This shaft carries the rotor of a joint motor and drives the first planetary stage. Zero is the front face of the front rotor bearing; forward is positive.

Two bearings of 3 mm bore lie between -6.2 and 0 mm. A 0.2 mm shim and a 0.4 mm circlip go behind them. The rotor's aluminium hub sits at 0 to 2.6 mm, pushed on from the rear before the bearings, and its bore will suit you. Three planets, 49 teeth, module 0.3, 20°, profile shift -0.3, turn 9.45 mm from the axis, at 3.85 to 7.15 mm. They need a 14-tooth mate. It passes a 6 mm hole in a partition, and another shaft begins at 7.5 mm.

At the rear a magnet holder is pressed on, its front face at -7.3 mm; the magnet begins at -8.85 mm. Torque is 0.24 N m at stall, speed 3,490 rpm. We make 1,500 joints a year.

With 14 teeth an unshifted pinion would be undercut by the hob. A shift of +0.3 avoids that and matches the planets' -0.3. The tips come to 4.98 mm and clear the partition's hole by 0.5 mm all round.

The hub's seat lies right behind the teeth. At 3.52 mm it stays under the 3.63 mm tooth root, so the hob can run out over it. It is knurled to grip the aluminium. Stress there is 16 x 240 / (π x 3.52³) = 28 MPa at stall.

The pinion is cut in one with the shaft, since there is no room for a joint under such small roots. The material is 16MnCr5, with the teeth case-hardened and the 3 mm journal ground.

Behind the bearings come a 2.8 mm circlip groove and a stub of 2.52 mm, 1.5 mm long, for the magnet holder. Its shoulder sets the holder's position. The shaft ends 0.05 mm short of the magnet and, in front, 0.3 mm short of the next shaft.

The part in CadQuery (millimetres):

```python
"""Rotor shaft. The hub's seat is knurled, and stays under the pinion's root so that the hob runs out.
Zero here is the shaft's rear end; the front face of the front rotor bearing lies at 8.8 mm."""

import math
import cadquery as cq

FOOT_H = 3.5
RIM_H = 2.8  # the rear cap's edge
SLEEVE_H = 31.7
FRONT_H = 1.8
FLANGE_PROUD = 0.5
EDGE = 0.2
PRESS = 0.02
END_PLAY = 0.05  # each side of a planet's bearings
SMALL = dict(bore=3, od=7, width=3, inner=4.3, outer=5.9, ball=1.2, balls=7, play=0.008)  # F683-ZZ
OUT_BEARING = dict(bore=4, od=8, width=2, inner=5.3, outer=6.7, ball=1.2, balls=7, play=0.008)  # MR84
SMALL_FLANGE_H = 0.8
ROTOR_CLIP = dict(groove=2.8, slot=0.5, t=0.4, lug=1.9, back=0.8, hole=1, wide=1.7, gap=0.8)  # DIN 471 3 x 0.4
PRESSURE_ANGLE = 20
IN_MODULE = 0.3
IN_SUN = 14
IN_SHIFT = 0.3
OUT_WASHER_T = 0.7
FLANGE_H = 7
PLATE_T = 1.8
STAGE_GAP = 0.3
YOKE_H = 6.9
HUB_WEB = 0.8
HUB_BORE = 3.5
ROTOR_SHIM_T = 0.2
STUB_D = 2.5
STUB_H = 1.5
CLIP_EDGE = 0.4
SPIGOT_H = 4.6
HAT_Z = 11.1
TUBE_H = 4.6
Z_SEAM = FOOT_H + RIM_H
Z_FRONT = Z_SEAM + SLEEVE_H
Z_FACE = Z_FRONT + FRONT_H + FLANGE_PROUD
Z_FLANGE = Z_FACE - FLANGE_H
Z_OUT_BEARING = Z_FLANGE - OUT_WASHER_T - END_PLAY - 2 * OUT_BEARING["width"]
Z_CARRIER = Z_OUT_BEARING - END_PLAY - OUT_WASHER_T - PLATE_T
Z_IN_CARRIER = Z_CARRIER - STAGE_GAP - PLATE_T
Z_SPIGOT = Z_SEAM + SPIGOT_H
Z_STATOR = Z_SPIGOT + 0.5  # the rotor clears the spigot
Z_LOW_BEARING = HAT_Z - SMALL_FLANGE_H
Z_HUB = HAT_Z + TUBE_H + SMALL_FLANGE_H
Z_ROTOR_SHAFT = Z_LOW_BEARING - ROTOR_SHIM_T - ROTOR_CLIP["slot"] - CLIP_EDGE - STUB_H
HUB_H = Z_STATOR + YOKE_H + HUB_WEB - Z_HUB
ROTOR_SEAT_Z = Z_HUB - Z_ROTOR_SHAFT
PINION_Z, ROTOR_SHAFT_H = ROTOR_SEAT_Z + HUB_H, Z_IN_CARRIER - EDGE - Z_ROTOR_SHAFT


def polar(r, angle):
    return r * math.cos(math.radians(angle)), r * math.sin(math.radians(angle))


def spaced(count, start=0):
    return [start + k * 360 / count for k in range(count)]


def tooth_flanks(module, teeth, shift=0, thin=0, ring=False, first=0, shorter=0, deeper=0):
    """For each involute tooth: rising flank, middle of the tip, falling flank, middle of the next gap.
    With ring, the teeth are the gaps of an internal gear. The bottom clearance of 0.25 modules is rounded."""
    alpha = math.radians(PRESSURE_ANGLE)
    pitch_r = module * teeth / 2
    base_r = pitch_r * math.cos(alpha)
    low, high = pitch_r + module * (shift - 1) + shorter, pitch_r + module * (shift + 1) + deeper
    tip, root = (high + module / 4, low) if ring else (high, low - module / 4)
    thick = module * (math.pi / 2 + 2 * shift * math.tan(alpha)) - thin

    def half_angle(r):
        roll = math.acos(min(base_r / r, 1))
        return math.degrees(thick / (2 * pitch_r) + math.tan(alpha) - alpha - math.tan(roll) + roll)

    radii = [low + (high - low) * k / 4 for k in range(5)]
    return [([polar(r, a - half_angle(r)) for r in radii], polar(tip, a), [polar(r, a + half_angle(r)) for r in radii[::-1]], polar(root, a + 180 / teeth))
            for a in spaced(teeth, first)]


def gear_sketch(plane, flanks):
    outline = plane.moveTo(*flanks[0][0][0])
    for (rise, tip, fall, root), following in zip(flanks, flanks[1:] + flanks[:1]):
        outline = (
            outline.spline(rise[1:], includeCurrent=True)
            .threePointArc(tip, fall[0])
            .spline(fall[1:], includeCurrent=True)
            .threePointArc(root, following[0][0])
        )
    return outline.close()


stub_d, seat_d = STUB_D + PRESS, HUB_BORE + PRESS
stub = cq.Workplane("XY").circle(stub_d / 2).extrude(STUB_H).faces("<Z").edges().chamfer(EDGE)
journal = cq.Workplane("XY", origin=(0, 0, STUB_H)).circle(SMALL["bore"] / 2).extrude(PINION_Z - STUB_H)
seat = (
    cq.Workplane("XY", origin=(0, 0, ROTOR_SEAT_Z))
    .circle(seat_d / 2)
    .extrude(HUB_H)
    .faces("<Z")
    .edges()
    .chamfer(EDGE)
)
teeth = gear_sketch(
    cq.Workplane("XY", origin=(0, 0, PINION_Z)), tooth_flanks(IN_MODULE, IN_SUN, IN_SHIFT)
).extrude(ROTOR_SHAFT_H - PINION_Z)

# circlip groove and grinding relief
grooves = (
    cq.Workplane("XZ")
    .pushPoints([(ROTOR_CLIP["groove"] / 2, z) for z in (STUB_H + CLIP_EDGE, ROTOR_SEAT_Z - ROTOR_CLIP["slot"])])
    .rect(1, ROTOR_CLIP["slot"], centered=False)
    .revolve(360, (0, 0, 0), (0, 1, 0))
)

result = stub.union(journal).union(seat).union(teeth).cut(grooves)
```
